Spray tank for a drone: 10 L of pesticide mix plus air room, vented, 1,000 a year.

Datum: hub axis; z = 0 in the arm plane. Leave room for:
- the hub: r 98, down to z -25;
- six arms every 60° from +x: 44 mm round, 57 mm over lugs (to z -8 at r 161); below, to z -38, 24 mm wide from r 166 and 45 mm from r 188;
- six legs under them: 16 mm wide, inner faces at r 170, each with a toe (top z -117, M4 screw at r 156) that carries the tank;
- a battery tray: floor z -91 (front catch -95), 128 mm wide (143 mm in front of y -143), y -188 to 87, M4 screws at x ±40, y -100 and 50. The pack reaches up to z -26 and leaves toward -y.

Screw caps, 5 mm pitch: 54 mm filler, neck top at y 151, z 42; 90 mm drain, neck end on the axis at z -178. Push-on vent caps fit 10 mm stems.

The liquid weighs 98 N and the battery, which the tank carries in its tray, 41 N; both weigh 2.3 times that in a hard climb.

So many neighbours cut into this tank that it becomes a hollow body of lobes. At 1,000 a year I mould it rotationally in HDPE: one seamless piece, resistant to the chemicals, from a fairly cheap mould. The wall is 2.5 mm.

The outside starts as a flattened ellipsoid of 205 mm radius. A round well takes the hub, six grooves take arms and legs, and a bay open to the front takes the battery. Grooves flare and edges are well rounded, so that the powder coats them evenly. I estimate 10.4 L to the brim, to be checked on the first moulding.

The well and grooves divide the top into lobes that would trap air. The filler stands on one; four others get a 10 mm vent stem with a small barb.

Six seats rest on the toes. Their M4 inserts, and four under the battery tray, are blind and moulded in, so no screw pierces the wall. Filler (40 mm), drain (72 mm) and vents are opened in a jig.

The model, in build123d:

```python
"""Tank."""

import functools
import math
from build123d import *

ARMS = 6
ARM_STEP = 360 // ARMS
DIAGONALS = (30, 150, 210, 330)
DRAFT = 1
M4_INSERT = (8, 10)
INSERT_NOSE = 2.5
STUB_START = 61
KNEE_Z = -150
TOE_Z = -117
TOE_SCREW_R = 156
TANK_R, TANK_EQUATOR, TANK_RISE, TANK_DROP, TANK_FULLNESS = 205, -58, 84, 105, 2.12  # a full ellipse, as deep as 10 L and their air room need
TANK_WALL = 2.5
WELL_R, WELL_Z, WELL_RIM, LOBE_EDGE, BAY_EDGE, BLEND = 96, -40, 11, 9, 3.5, 3
GROOVE_R, GROOVE_Z, GROOVE_HALF, GROOVE_FLARE, GROOVE_BEND = 168, -26, 18, 24, 36
BAY_HALF, BAY_Z, BAY_END = 64.5, -91, 88
GUTTER_R, GUTTER_DEEP, GUTTER_END = 30, 7, -140
NOTCH_HALF, NOTCH_END = 10.2, 146.5
FILLER_Y, FILLER_D, FILLER_SHOULDER, FILLER_TOP, FILLER_BORE = 151, 54, 22, 42, 40  # upright neck
SUMP_D, SUMP_LOW, SUMP_BORE = 90, -178, 72
NECK_PITCH, NECK_TURNS, RIDGE_H, RIDGE_TIP, RIDGE_FLANK, RIDGE_START = 5, 2, 2.5, 1.5, 15, -15.8
VENT_R = 119
VENT_D = 10
VENT_TOP = 31
VENT_BORE = 5.5
VENT_GRIP = 6
GASKET_T = 4
GASKET_SQUEEZE = 0.7
CAP_SEAT_GAP = GASKET_T - GASKET_SQUEEZE
FILLER_CAP_Z, SUMP_CAP_Z = FILLER_TOP + CAP_SEAT_GAP, SUMP_LOW - CAP_SEAT_GAP
TRAY_SCREWS = [(x, y) for x in (-40, 40) for y in (-100, 50)]
Y = Vector(0, 1, 0)
Z = Vector(0, 0, 1)
CUT = Mode.SUBTRACT


def polar(r, angle, z=0):
    return Vector(r * math.cos(math.radians(angle)), r * math.sin(math.radians(angle)), z)


def outline(*corners):
    """A flat outline through corners (u, v), or (u, v, radius) where they are rounded."""
    area = sum(a[0] * b[1] - a[1] * b[0] for a, b in zip(corners, corners[1:] + corners[:1]))
    with BuildSketch(mode=Mode.PRIVATE) as flat:
        Polygon(*[c[:2] for c in (corners if area > 0 else corners[::-1])], align=None)
        for u, v, radius in (c for c in corners if len(c) == 3):
            fillet(flat.vertices().sort_by_distance((u, v, 0))[0], radius)
    return flat.sketch


def oblong(u0, u1, v0, v1, radius=0):
    return outline(*[(u, v, radius) if radius else (u, v) for u, v in ((u0, v0), (u1, v0), (u1, v1), (u0, v1))])


def pad(sketch, plane, depth, draft=0, both=False, mode=Mode.ADD):
    """Extrudes a sketch from a plane; it narrows by the draft on its way."""
    solids = [Solid.extrude_taper(f, Z * abs(depth), draft) if draft else Solid.extrude(f, Z * abs(depth)) for f in sketch.faces()]
    under = [s.mirror(Plane.XY) for s in solids]
    solids = [a.fuse(b) for a, b in zip(solids, under)] if both else solids if depth > 0 else under
    add([plane * s for s in solids], mode=mode)


def creases(part):
    """The edges at which faces don't run smoothly into each other."""
    normals = {}
    for face in part.faces():
        for edge in face.edges():
            normals.setdefault(edge, []).append(face.normal_at(edge @ 0.5))
    return [edge for edge, (first, *rest) in normals.items() if any(first.dot(other) < 0.99 for other in rest)]


def rod(d, at, along, length, draft=0, mode=Mode.ADD):
    """A round boss or hole of diameter d at its start; it narrows by the draft on its way."""
    plane, tip = Plane(at, z_dir=along), d / 2 - length * math.tan(math.radians(draft))
    add(Solid.make_cone(d / 2, tip, length, plane) if draft else Solid.make_cylinder(d / 2, length, plane), mode=mode)


def hole(d, at, along, length, draft=0):
    rod(d, at, along, length, draft, CUT)


def turned(*corners, at=(0, 0, 0), mode=Mode.ADD):
    """Revolves corners (r, z) about an upright axis."""
    add(Pos(at) * Solid.revolve(Plane.YZ * outline(*corners).face(), 360, Axis.Z), mode=mode)


def battery_bay(grow=0):
    """It widens at its mouth into the grooves of the two front legs; a gutter gives the catch room."""
    x, mouth, front, r = BAY_HALF + grow, -138 + 0.7 * grow, -TANK_R - 60, GUTTER_R + grow
    side = [(x + 27, front), (x + 27, mouth - 9, 4 + grow), (x, mouth, 8 - grow), (x, BAY_END + grow, 6 + grow)]
    with BuildPart(mode=Mode.PRIVATE) as bay:
        pad(outline(*side, *[(-u, *rest) for u, *rest in side[::-1]]), Plane.XY.offset(BAY_Z - grow), 130, -DRAFT)
        fillet(bay.faces().sort_by(Axis.Z)[0].edges(), 2 + grow)
        with Locations(Location((0, GUTTER_END, BAY_Z - GUTTER_DEEP + GUTTER_R), (90, 0, 0))):
            turned((0, -r), (r, -r, r - 1), (r, 100, r - 1), (0, 100))
        fillet([edge for edge in bay.edges(Select.NEW) if (edge @ 0.5).Z < BAY_Z + 1], 8 - grow)
    return bay.part


def thread_ridge(crest, tip, z, turns, *rounding):
    """A right-hand trapezoidal ridge, or the groove for one; its lower flank starts from the crest at z."""
    deep = RIDGE_H + 0.5
    flank = deep * math.tan(math.radians(RIDGE_FLANK))
    section = outline((crest, z, *rounding), (crest, z + tip, *rounding), (crest - deep, z + tip + flank), (crest - deep, z - flank))
    return Solid.sweep(Plane.XZ * section.face(), Edge.make_helix(NECK_PITCH, turns * NECK_PITCH, crest, Z * z), is_frenet=True)


def belly(angle, wall):
    """A point (-r, z) of the tank's section."""
    cos, sin, _ = polar(1, angle)
    swell = (cos ** TANK_FULLNESS + abs(sin) ** TANK_FULLNESS) ** (-1 / TANK_FULLNESS)
    return (wall - swell * TANK_R) * cos, TANK_EQUATOR + (swell * (TANK_RISE if angle > 0 else TANK_DROP) - wall) * sin


@functools.cache
def tank_body(wall=0):
    """The outside of the tank, or with a wall the room inside it."""
    flare, half = math.tan(math.radians(GROOVE_FLARE)), GROOVE_HALF + wall * math.tan(math.radians(45 - GROOVE_FLARE / 2))
    mouth, blend = half + (52 + wall) * flare, BLEND + wall
    trough = outline((-half, GROOVE_Z - wall, 6 + wall), (half, GROOVE_Z - wall, 6 + wall), (mouth, GROOVE_Z + 52), (-mouth, GROOVE_Z + 52))
    toes = [Pos(polar(TOE_SCREW_R, k * ARM_STEP, TOE_Z)) for k in range(ARMS)]
    with BuildPart(mode=Mode.PRIVATE) as groove:
        with BuildLine(Plane.XZ) as way:
            FilletPolyline((STUB_START, GROOVE_Z), (GROOVE_R, GROOVE_Z), (GROOVE_R, SUMP_LOW), radius=GROOVE_BEND)
        sweep(Plane.YZ.offset(STUB_START) * trough.face(), path=way.line)
    with BuildPart(mode=Mode.PRIVATE) as notch:  # the seat on a leg's toe
        pad(oblong(NOTCH_END - wall, TANK_R, -NOTCH_HALF - wall, NOTCH_HALF + wall, 4 + wall), Plane.XY.offset(TOE_Z + wall), -30, -5)
        fillet(notch.faces().sort_by(Axis.Z)[-1].edges(), 2 + wall)
    with BuildPart(mode=Mode.PRIVATE) as body:
        with BuildSketch(Plane.YZ) as section:
            with BuildLine():
                skin = Spline([belly(angle, wall) for angle in range(-84, 71, 14)])
                Polyline(skin @ 1, (0, (skin @ 1).Y), (0, (skin @ 0).Y), skin @ 0)
            make_face()
            well, floor, sump = WELL_R + 0.84 * wall, WELL_Z - wall, SUMP_D / 2 - RIDGE_H - wall
            add(outline((0, floor), (-well, floor, blend), (-well - 14, floor + 80), (0, floor + 80)), mode=CUT)
            fillet(section.vertices().sort_by(Axis.Y)[-1], WELL_RIM - wall)
            add(oblong(-sump, 0, SUMP_LOW + wall, BAY_Z))
            fillet(section.vertices().sort_by_distance((-sump, TANK_EQUATOR - TANK_DROP, 0))[0], 2 + wall)
        revolve(axis=Axis.Z)
        with PolarLocations(0, ARMS):
            add(groove.part, mode=CUT)
        fillet([edge for edge in creases(body.part) if (edge @ 0).Z > KNEE_Z], LOBE_EDGE - wall)
        add(battery_bay(wall), mode=CUT)
        with PolarLocations(0, ARMS):
            add(notch.part, mode=CUT)
        fillet([edge for edge in creases(body.part) if (edge @ 0).Z > KNEE_Z], BAY_EDGE - 0.8 * wall)
        r, shoulder = FILLER_D / 2 - RIDGE_H - wall, FILLER_SHOULDER - wall
        turned((0, -45), (r + 20.6, -45), (r + 11.6 + 0.13 * wall, shoulder, 7 - wall), (r, shoulder, 1 + wall), (r, FILLER_TOP - wall), (0, FILLER_TOP - wall), at=Y * FILLER_Y)
        fillet(body.edges(Select.NEW), blend)
        r = VENT_D / 2 - wall
        with Locations(*[polar(VENT_R, angle) for angle in DIAGONALS]):
            turned((0, 0), (r + 8, 0), (r + 0.3, VENT_TOP - 8), (r, VENT_TOP - wall), (0, VENT_TOP - wall))
        fillet(body.edges(Select.NEW), blend)
        if not wall:
            for d, place in ((FILLER_D, Pos(0, FILLER_Y, FILLER_CAP_Z)), (SUMP_D, Location(Z * SUMP_CAP_Z, (180, 0, 0)))):
                add(place * thread_ridge(d / 2, RIDGE_TIP, RIDGE_START, NECK_TURNS, 0.5))
            with Locations(*[polar(VENT_R, angle, VENT_TOP - VENT_GRIP / 2) for angle in DIAGONALS]):
                turned((0, -0.5), (r, -0.5), (r + 0.6, 0), (r, 2), (0, 2))  # a barb for the vent cap
        r, deep = M4_INSERT[0] / 2 + wall, M4_INSERT[1] + wall
        with Locations(*toes, *[Location((x, y, BAY_Z), (180, 0, 0)) for x, y in TRAY_SCREWS]):
            turned((0, -10), (r, -10), (r, deep, INSERT_NOSE + wall), (0, deep), mode=CUT)  # the wall closes over each blind insert
    return body.part


with BuildPart() as tank:
    add(tank_body())
    add(tank_body(TANK_WALL), mode=CUT)
    hole(FILLER_BORE, (0, FILLER_Y, FILLER_TOP), -Z, 2 * TANK_WALL)
    hole(SUMP_BORE, Z * SUMP_LOW, Z, 2 * TANK_WALL)
    with Locations(*[polar(VENT_R, angle) for angle in DIAGONALS]):
        hole(VENT_BORE, Z * VENT_TOP, -Z, 2 * VENT_GRIP)

result = tank.part
```
